Crews take the end wheels off our tracked robot in the field, often in gloves and mud, and we don't want them to need a spanner. Each wheel's hub slides on a hexagon, 17 mm across flats, which carries all the torque. Your nut only has to keep the hub from sliding off.

The axle is nickel-plated steel with an M12 coarse thread that starts 3 mm out from the hub. The hub's end face is 32 mm across, with the hexagon's hole in its middle. An R-clip of 2.5 mm wire goes through the axle, its centre 14.5 mm out from that face, and is the safeguard against losing the nut. There are four wheels to a robot, so 240 nuts a year.

Fingers have to do the work, so the nut is round and knurled, 28 mm across. That is large enough to turn in gloves and still lies within the hub's 32 mm face. The hexagon's hole measures 19.6 mm over its corners, and the nut's face is 26 mm inside its 1 mm chamfer, so it bears all round.

The clip's wire begins 14.5 − 1.25 = 13.25 mm from the hub. A height of 12 mm leaves a gap of 1.25 mm: the clip goes in without a fight, and a nut that works loose can back off less than one turn of its 1.75 mm pitch. It also engages 9 mm of thread, about five turns, far more than this load needs.

I turn it from 303 stainless bar, which cuts freely, and passivate it. A coating would soon wear off the knurl and the thread, which are handled at every wheel change.

CAD program (FreeCAD, mm):

```python
"""Wheel nut."""

import FreeCAD as App
import Part
from FreeCAD import Vector

WHEEL_NUT = dict(d=28, h=12, thread=12)


def ring(bore, outside, z0, z1, edge=0):
    body = Part.makeCylinder(outside / 2, z1 - z0, Vector(0, 0, z0))
    if edge:
        rims = [e for e in body.Edges if isinstance(e.Curve, Part.Circle)]
        body = body.makeChamfer(edge, rims)
    return body.cut(Part.makeCylinder(bore / 2, z1 - z0 + 2, Vector(0, 0, z0 - 1)))


# knurled, and kept by an R-clip: the wheel comes off by hand
nut = ring(WHEEL_NUT["thread"], WHEEL_NUT["d"], 0, WHEEL_NUT["h"], 1)

result = nut
Part.show(result)
```
